Toothed pulley for a servo motor in a robot's forearm-roll drive; 400 a year.

Heights are from the motor's face. The shaft is 14 mm in diameter with a 5 mm key to DIN 6885 and an M4 thread in its end. It runs from a collar at 4 mm to 29.5 mm. The motor's mounting plate fills the first 5 mm, with a 50 mm hole round the shaft. The belt is HTD 5M, 9 mm wide, and runs centred at 25 mm. The driven pulley has 36 teeth and no flanges, and we need 1.2:1 down, so the belt has to be guided here. A separate steel disc, 53.6 mm across, gets clamped on your outer end by the M4 screw.

Peak torque is 3.8 N·m, top speed 5200 rpm, with frequent reversals. The room is dry. Keep the inertia low.

A ratio of 1.2 to 36 teeth gives 30 teeth, 46.6 mm over the tips. The peak pull on the belt is 3.8 / 0.0239 = 160 N.

I choose 6061-T6 for low inertia and turn the body with one flange, 53.6 mm across and 1.5 thick, on the motor's side. The outer end stays open, so a cutter can mill the 30 grooves along the axis; the steel disc then guides the belt there. The toothed part runs from 19 to 30 mm, which gives the 9 mm belt 2 mm of play.

A 26 mm hub reaches back through the mounting plate to the shaft's collar. The pulley ends 0.5 mm past the shaft, so the disc clamps it against that collar. The key presses with 3.8 / 0.007 = 540 N on about 20 × 2 mm of keyway, roughly 13 MPa, which aluminium stands even with reversals.

The model, in build123d:

```python
"""J4 motor pulley."""

import math
from dataclasses import dataclass, field
from build123d import *

LEAD_IN = 0.6


def sin(angle):
    return math.sin(math.radians(angle))


def cos(angle):
    return math.cos(math.radians(angle))


def tan(angle):
    return math.tan(math.radians(angle))


def polar(radius, angle, centre=(0, 0)):
    return centre[0] + radius * cos(angle), centre[1] + radius * sin(angle)


def bolt_circle(d, count, start=0, centre=(0, 0)):
    return [polar(d / 2, start + 360 * k / count, centre) for k in range(count)]


def at_x(x, way=1):
    """A plane across X that looks toward way; its u is y."""
    return Plane((x, 0, 0), (0, 1, 0), (way, 0, 0))


def at_z(z, way=1):
    return Plane((0, 0, z), (1, 0, 0), (0, 0, way))


def outline(corners, plane=Plane.XY, inset=0):
    """A closed sketch through corners (u, v) or (u, v, radius), drawn inward by inset."""
    if sum(a[0] * b[1] - a[1] * b[0] for a, b in zip(corners, [*corners[1:], corners[0]])) < 0:
        corners = corners[::-1]
    points, bends = [Vector(*c[:2]) for c in corners], []
    for k, corner in enumerate(corners):
        a, b = (points[k] - points[k - 1]).normalized(), (points[(k + 1) % len(points)] - points[k]).normalized()
        slope = math.tan(math.atan2(a.cross(b).Z, a.dot(b)) / 2)
        tip = points[k] + (Vector(-a.Y, a.X) - a * slope) * inset
        run = max(corner[2] - inset * math.copysign(1, slope), 0.5) * abs(slope) if corner[2:] else 0
        bends.append((tip - a * run, a, tip + b * run))
    edges = []
    for (start, way, end), after in zip(bends, [*bends[1:], bends[0]]):
        if (end - start).length > 1e-6:
            edges.append(Edge.make_tangent_arc(start, way, end))
        if (after[0] - end).length > 1e-6:
            edges.append(Edge.make_line(end, after[0]))
    return plane * Face(Wire(edges))


def box(u0, u1, v0, v1, radius=0):
    """The corners of a rectangle."""
    return [(u, v, radius) if radius else (u, v) for u, v in ((u0, v0), (u1, v0), (u1, v1), (u0, v1))]


def prism(corners, plane, low, high, inset=0):
    return Solid.extrude(outline(corners, plane.offset(low), inset), plane.z_dir * (high - low))


def rod(d, low, high, plane=Plane.XY, centre=(0, 0)):
    return plane * Pos(*centre, low) * Solid.make_cylinder(d / 2, high - low)


def turned(profile, plane=Plane.XY, centre=(0, 0)):
    """The solid of revolution of corners (diameter, height) or (diameter, height, radius) about the plane's normal."""
    section = outline([(c[0] / 2, *c[1:]) for c in profile], Plane.XZ)
    return plane * Pos(*centre) * Solid.revolve(section, 360, Axis.Z)


def cut(*solids):
    add(list(solids), mode=Mode.SUBTRACT)


PITCH = {3: 0.5, 4: 0.7, 5: 0.8, 6: 1, 8: 1.25, 10: 1.5, 12: 1.75, 16: 2}
DRILL_POINT = 140


@dataclass(frozen=True)
class Holes:
    """Like holes: drilled, tapped or reamed; flat ones are counterbores. Metal may stand so far proud of the plane."""

    plane: Plane
    at: list
    d: float
    depth: float
    kind: str = "drill"
    through: bool = False
    proud: float = 0
    fine: float = 0

    @property
    def pitch(self):
        return self.fine or PITCH[self.d]

    @property
    def drill(self):
        """Diameter, and depth to the shoulder of its point."""
        if self.kind == "tap":
            return round(self.d - self.pitch + 0.001, 1), self.depth + 3 * self.pitch
        if self.kind == "ream":
            return self.d - 0.2, self.depth + 1
        return self.d, self.depth + self.through

    def solids(self):
        d, depth = self.drill
        point = 0 if self.kind == "flat" else d / 2 / tan(DRILL_POINT / 2)
        full = self.depth + 2 * self.pitch * self.through if self.kind == "tap" else self.depth
        steps = [(self.d, -full), (d, -full)] if d < self.d else []
        one = turned([(0, self.proud), (self.d, self.proud), *steps, (d, -depth), (0, -depth - point)])
        return [self.plane * Pos(*p) * one for p in self.at]

    def places(self, lift=0):
        """Where the screws of these holes bear, so far above the plane."""
        return [self.plane.location * Pos(*p, lift) for p in self.at]

    def threads(self):
        """The same, as a bought part lists them."""
        ends = [[tuple(self.plane.from_local_coords((*p, h))) for h in (0, -self.depth)] for p in self.at]
        return [{"male": False, "d": self.d, "pitch": self.pitch, "from": a, "to": b} for a, b in ends]


@dataclass(frozen=True)
class Slot:
    """A straight cut of one cutter's width, with its floor on the plane; one that fits something is finished by a smaller tool."""

    plane: Plane
    start: tuple
    end: tuple
    d: float
    proud: float
    tool: float = 0

    def solids(self):
        way = Vector(*self.end) - Vector(*self.start)
        half, turn = self.d / 2, math.degrees(math.atan2(way.Y, way.X))
        return [self.plane * Pos(*self.start) * Rot(0, 0, turn) * prism(box(-half, way.length + half, -half, half, half), Plane.XY, 0, self.proud + 1)]


@dataclass(frozen=True)
class Grooves:
    """Round-bottomed grooves, evenly round the axis, from a radius outward."""

    plane: Plane
    count: int
    radius: float
    d: float
    proud: float

    def solids(self):
        return [solid for k in range(self.count) for solid in Slot(self.plane, polar(self.radius, 360 * k / self.count), polar(self.radius + 0.8, 360 * k / self.count), self.d, self.proud).solids()]


@dataclass(frozen=True)
class Motor:
    """Face on z = 0, shaft toward +z, sockets toward -x."""

    label: str
    frame: float
    length: float
    pilot: float
    circle: float
    screw: int
    flange: float
    shaft: float
    shaft_length: float
    key: float
    end_screw: int
    sockets: float  # how far behind the face
    torque: float
    amps: float
    grams: float
    angled: int = 0  # its plugs lead straight out, or toward the shaft (1) or the tail (-1)
    collar: float = 4
    grip: float = 0  # how far behind the face an M3 thread for a lead grip lies, on the flank with the plugs

    @property
    def holes(self):
        return bolt_circle(self.circle, 4, 45)

    @property
    def o_ring(self):
        return self.pilot + 4

    @property
    def grip_threads(self):
        return [Holes(at_x(-self.frame / 2, -1), [(0, self.grip)], 3, 7, "tap")] if self.grip else []

    def plug_half(self, side):
        """Half the width of the plug for power and brake (1), or of the encoder's (-1), which is smaller and keyed the other way."""
        return self.frame * (0.11 if side > 0 else 0.08)

    def socket(self, side):
        """Where the lead leaves that plug, and which way."""
        if self.angled:
            return (-self.frame / 2 - 0.45 * self.plug_half(side), side * self.frame * 0.15, self.angled * self.plug_half(side) - self.sockets), (0, 0, self.angled)
        return (-self.frame * 0.62, side * self.frame * 0.15, -self.sockets), (-1, 0, 0)

    @property
    def end_hole(self):
        return Holes(at_z(self.shaft_length), [(0, 0)], self.end_screw, 3 * self.end_screw, "tap")


J5_MOTOR = Motor("AC servo motor 60 frame 220 V 400 W 1.27 N m 2.8 A, 6000 rpm at most, with 24 V brake and absolute encoder", 60, 125, 50, 70, 4, 8, 14, 29.5, 5, 4, 80, 1.27, 2.8, 1700)


def keyway(m):
    """Corners of the DIN 6885 keyway for a motor's shaft."""
    return box(0, m.shaft / 2 + m.key * 0.4 + 0.3, -m.key / 2, m.key / 2)


@dataclass(frozen=True)
class Turning:
    """Outside and inside of a turned piece: corners (diameter, height) from its lower end up; and features cut after."""

    outside: list
    inside: list
    cuts: dict = field(default_factory=dict)
    groove: tuple = ()  # floor's diameter, from, to

    @property
    def o_ring(self):
        return self.groove[0] - 0.5

    @property
    def o_ring_at(self):
        return Pos(0, 0, sum(self.groove[1:]) / 2)

    def part(self):
        with BuildPart() as part:
            revolve(outline([(d / 2, z) for d, z in self.outside + self.inside[::-1]], Plane.XZ), Axis.Z)
            if self.groove:
                cut(rod(500, *self.groove[1:]) - rod(*self.groove))
            if self.cuts:
                cut(*[solid for feature in self.cuts.values() for solid in feature.solids()])
        return part.part


def start(d, z, size=LEAD_IN):
    """The lower end of a diameter, chamfered; a bore takes a negative size."""
    return [(d - 2 * size, z), (d, z + abs(size))]


BELT_PITCH = 5
GROOVE_D = 3.3
GROOVE_DEEP = 2.2
J4_TEETH = (30, 36)
TEETH_AT, FLANGE_T = (19, 30), 1.5  # over the motor's face


def pulley_d(teeth):
    return round(teeth * BELT_PITCH / math.pi - 1.14, 2)


def grooves(teeth, plane, deep):
    return {"belt grooves": Grooves(plane.offset(-deep), teeth, pulley_d(teeth) / 2 - GROOVE_DEEP + GROOVE_D / 2, GROOVE_D, deep)}


def motor_pulley(teeth):
    m, (low, high), d = J5_MOTOR, TEETH_AT, pulley_d(teeth)
    return Turning([*start(26, m.collar), (26, low - FLANGE_T), (d + 7, low - FLANGE_T), (d + 7, low), (d, low), (d, high)], [*start(m.shaft, m.collar, -0.5), (m.shaft, high)], grooves(teeth, at_z(high), high - low))


teeth = J4_TEETH[0]
blank = motor_pulley(teeth).part()
m = J5_MOTOR
low = 0
high = 40

with BuildPart() as part:
    add(blank)
    cut(prism(keyway(m), Plane.XY, low, high))

result = part.part
```
